At the end of an aeroplane's tail boom, one part must join boom, tailplane, fin and two servos. Datum: the boom's rear end, on its axis.

- Boom: 15.9 mm tube; a 2 mm pin crosses it level, 45 mm ahead; six servo wires leave its end.
- Tailplane: slotted for the boom and cut out for the servo cases; top face 2.9 mm below the axis, with a groove 5.5 mm wide and 1.6 mm deep for the ends of the servo screws and their lock nuts; M3 bolts 36 and 15 mm ahead and 31 mm behind, 16 mm each side.
- Fin: 7.2 mm thick at its foot, standing on the boom, bedded in epoxy; M3 bolts 24 mm ahead and 14 mm behind, 16 mm up.
- Servos: two, upright, 51 mm behind, 20 mm each side; cases 22.8 mm across the aircraft by 12.2 mm, M2 ear holes 27.8 mm apart, ears 1.5 mm above the axis.
- Servo sockets: 10.5 x 5 mm, 10 mm behind the boom's end, mouths 22 mm out.
- Loads: 15 N down on the tailplane; 9 N sideways on the fin, 98 mm above its foot.
- Outdoors in sun; three a year.

Five neighbours meet here at different heights, and with three a year a single printed piece replaces a stack of brackets. ASA stands the sun. It prints on the face that meets the tailplane, which gives that joint a flat seat.

A channel 63 mm long straddles the boom and is bonded and pinned to it. It leaves 13 mm behind the tube for the wires to turn out to their sockets. Then comes an 8 mm end wall, and a ramped rib runs from it to the servo deck. The deck is 4.4 mm thick, with channels below for the servo nuts.

Two 2 mm cheeks, 56 mm long, hold the fin in a 7.4 mm slot: 0.1 mm of epoxy each side, with a 0.5 mm lead-in. The fin's 0.88 N m pulls on one cheek with about 94 N, under 1 MPa across the printed layers. The tailplane bolts go through 2 mm flanges.

CAD program (FreeCAD, mm):

```python
"""Tail saddle. Straddles the boom, holds the fin between its cheeks, and carries the tailplane and both servos with their sockets.

x runs aft from the aeroplane's nose, and the boom ends at x = 1112; z = 0 is the tailplane's top face, 2.9 below the boom's axis.
SADDLE_Z is that face's height in the aeroplane, and is taken off the aeroplane's other heights.
"""

import FreeCAD as App
import Part
from FreeCAD import Vector

THIN_PLY = 1
CLOTH = 0.1
GLUE = 0.1  # bond line, each side
SLIP = 0.15  # each side, where a printed or laser-cut piece slides on another
M2_CLEAR = 2.1
M3_CLEAR = 3.2
PORT, STARBOARD = -1, 1
SIDES = (PORT, STARBOARD)
WING_PLUG = (10.5, 5)
SERVO_L = 22.8
SERVO_W = 12.2
SERVO_HOLES = 27.8
SERVO_PLAY, LEAD_NOTCH = 0.25, (1.6, 5)  # round the case; depth and width where its lead passes
BOOM_D = 15.875
BOOM_Z = 103
TAIL_Z = 95
TAIL_T = 5
FIN_T = 5
TAIL_BOLTS = [(x, side * 16) for x in (1076, 1097) for side in SIDES]
SPAR_BOLTS = [(1143, y) for _, y in TAIL_BOLTS[:2]]
FIN_Z = BOOM_Z + BOOM_D / 2
FIN_BOLTS = [(1088, 119), (1126, 119)]
SADDLE_PIN_X = 1067
PIN_D = 2
SADDLE_X, SADDLE_R, SADDLE_WALL, CHEEK_X, CHEEK_TOP, SERVO_DECK_T = (1062, 1133), 9.6, 2, (1078, 1134), 124, 4.4
SADDLE_Z, CHEEK_IN = TAIL_Z + TAIL_T + CLOTH, FIN_T / 2 + CLOTH + THIN_PLY + GLUE
CHEEK_LEAD_IN = 0.5  # at the mouth of the fin's slot
SADDLE_END_WALL, SPINE_RAMP = 8, (10, 14)  # behind the boom's channel; height and length of the rib from there to the servo deck
NUT_CHANNEL = (4, SERVO_HOLES + 4.6, 1.6)  # under each tail servo; keeps its M2 nuts from turning
TAIL_SERVO = (1163, 20)
TAIL_PLUG = (1122, 22)


def patch(x0, x1, y0, y1, height, radius=0, z=0):
    """A block between these lines, standing on z, with its upright edges rounded."""
    block = Part.makeBox(x1 - x0, y1 - y0, height, Vector(x0, y0, z))
    if radius:
        upright = [e for e in block.Edges if abs(e.CenterOfMass.z - z - height / 2) < 1e-4]
        block = block.makeFillet(radius, upright)
    return block


def centred(x, y, length, width, height, radius=0):
    """A block of this size round (x, y), standing on z = 0."""
    return patch(x - length / 2, x + length / 2, y - width / 2, y + width / 2, height, radius)


def holes(places, diameter, height):
    return [Part.makeCylinder(diameter / 2, height, Vector(x, y, 0)) for x, y in places]


def across(x, z, radius):
    """A bore from side to side through the saddle."""
    reach = SADDLE_R + 1
    return Part.makeCylinder(radius, 2 * reach, Vector(x, -reach, z), Vector(0, 1, 0))


TAIL_SERVO_SCREWS = [(TAIL_SERVO[0], side * TAIL_SERVO[1] + way * SERVO_HOLES / 2) for side in SIDES for way in (-1, 1)]

axis, slot = BOOM_Z - SADDLE_Z, CHEEK_IN
cheek_h = CHEEK_TOP - SADDLE_Z

# round back over the boom, flat on the tailplane
length = SADDLE_X[1] - SADDLE_X[0]
back = Part.makeCylinder(SADDLE_R, length, Vector(SADDLE_X[0], 0, axis), Vector(1, 0, 0))
back = back.common(patch(SADDLE_X[0] - 1, SADDLE_X[1] + 1, -SADDLE_R - 1, SADDLE_R + 1, 2 * SADDLE_R))

cheeks = patch(*CHEEK_X, -slot - SADDLE_WALL, slot + SADDLE_WALL, cheek_h)

# feet on the tailplane
bolt_foot = patch(TAIL_BOLTS[0][0] - 6, TAIL_BOLTS[-1][0] + 6, TAIL_BOLTS[0][1] - 5, TAIL_BOLTS[-1][1] + 5, SADDLE_WALL, 5)
plug_foot = centred(TAIL_PLUG[0], 0, WING_PLUG[0], 2 * TAIL_PLUG[1], SADDLE_WALL, 2)
x, y = SPAR_BOLTS[1]
spar_outline = Part.Wire([
    Part.LineSegment(Vector(x + 5, -y, 0), Vector(x + 5, y, 0)).toShape(),
    Part.Arc(Vector(x + 5, y, 0), Vector(x, y + 5, 0), Vector(x - 5, y, 0)).toShape(),
    Part.LineSegment(Vector(x - 5, y, 0), Vector(x - 5, -y, 0)).toShape(),
    Part.Arc(Vector(x - 5, -y, 0), Vector(x, -y - 5, 0), Vector(x + 5, -y, 0)).toShape(),
])
spar_foot = Part.Face(spar_outline).extrude(Vector(0, 0, SADDLE_WALL))
bolt_foot = bolt_foot.cut(holes(TAIL_BOLTS, M3_CLEAR, SADDLE_WALL))
spar_foot = spar_foot.cut(holes(SPAR_BOLTS, M3_CLEAR, SADDLE_WALL))

# servo deck
deck = patch(SADDLE_X[1], TAIL_SERVO[0], -slot - SADDLE_WALL, slot + SADDLE_WALL, SERVO_DECK_T)
deck = deck.fuse(patch(TAIL_SERVO[0] - 8.5, TAIL_SERVO[0] + 8.5,
                       TAIL_SERVO_SCREWS[0][1] - 4, TAIL_SERVO_SCREWS[-1][1] + 4, SERVO_DECK_T, 4))
for side in SIDES:
    deck = deck.cut(centred(TAIL_SERVO[0], side * TAIL_SERVO[1],
                            SERVO_W + 2 * SERVO_PLAY, SERVO_L + 2 * SERVO_PLAY, SERVO_DECK_T, 0.5))
    deck = deck.cut(centred(TAIL_SERVO[0], side * (TAIL_SERVO[1] + SERVO_L / 2),
                            LEAD_NOTCH[1], 2 * LEAD_NOTCH[0], SERVO_DECK_T))
deck = deck.cut(holes(TAIL_SERVO_SCREWS, M2_CLEAR + GLUE, SERVO_DECK_T))

half = slot + SADDLE_WALL
ramp = Part.Face(Part.makePolygon([
    Vector(SADDLE_X[1], -half, SERVO_DECK_T),
    Vector(SADDLE_X[1] + SPINE_RAMP[1], -half, SERVO_DECK_T),
    Vector(SADDLE_X[1], -half, SPINE_RAMP[0]),
    Vector(SADDLE_X[1], -half, SERVO_DECK_T),
])).extrude(Vector(0, 2 * half, 0))

saddle = back.multiFuse([cheeks, bolt_foot, plug_foot, spar_foot, deck, ramp]).removeSplitter()

for side in SIDES:
    saddle = saddle.cut(centred(TAIL_SERVO[0], side * TAIL_SERVO[1],
                                NUT_CHANNEL[0] + 2 * SLIP, NUT_CHANNEL[1] + 2 * SLIP, NUT_CHANNEL[2]))

# the boom's channel, open below
r = BOOM_D / 2 + GLUE
x0, x1 = SADDLE_X[0], SADDLE_X[1] - SADDLE_END_WALL
channel_outline = Part.Wire([
    Part.LineSegment(Vector(x0, -r, -1), Vector(x0, -r, axis)).toShape(),
    Part.Arc(Vector(x0, -r, axis), Vector(x0, 0, axis + r), Vector(x0, r, axis)).toShape(),
    Part.LineSegment(Vector(x0, r, axis), Vector(x0, r, -1)).toShape(),
    Part.LineSegment(Vector(x0, r, -1), Vector(x0, -r, -1)).toShape(),
])
saddle = saddle.cut(Part.Face(channel_outline).extrude(Vector(x1 - x0, 0, 0)))
saddle = saddle.cut(patch(x0, x1, -slot, slot, CHEEK_TOP))

# the fin's slot, and the flat ahead of the cheeks
saddle = saddle.cut(patch(SADDLE_X[0], CHEEK_X[0], -SADDLE_R, SADDLE_R, CHEEK_TOP, z=FIN_Z - SADDLE_Z))
saddle = saddle.cut(patch(*CHEEK_X, -slot, slot, CHEEK_TOP, z=FIN_Z - SADDLE_Z))
saddle = saddle.removeSplitter()

mouth = [e for e in saddle.Edges
         if abs(e.CenterOfMass.z - cheek_h) < 1e-3 and abs(abs(e.CenterOfMass.y) - slot) < 1e-3]
saddle = saddle.makeChamfer(CHEEK_LEAD_IN, mouth)

for x, z in FIN_BOLTS:
    saddle = saddle.cut(across(x, z - SADDLE_Z, M3_CLEAR / 2))
saddle = saddle.cut(across(SADDLE_PIN_X, axis, (PIN_D + GLUE) / 2))
saddle = saddle.cut(across(TAIL_PLUG[0], SADDLE_WALL + WING_PLUG[1] / 2, WING_PLUG[1] / 2 - GLUE))  # the tail leads

result = saddle.removeSplitter()
Part.show(result)
```
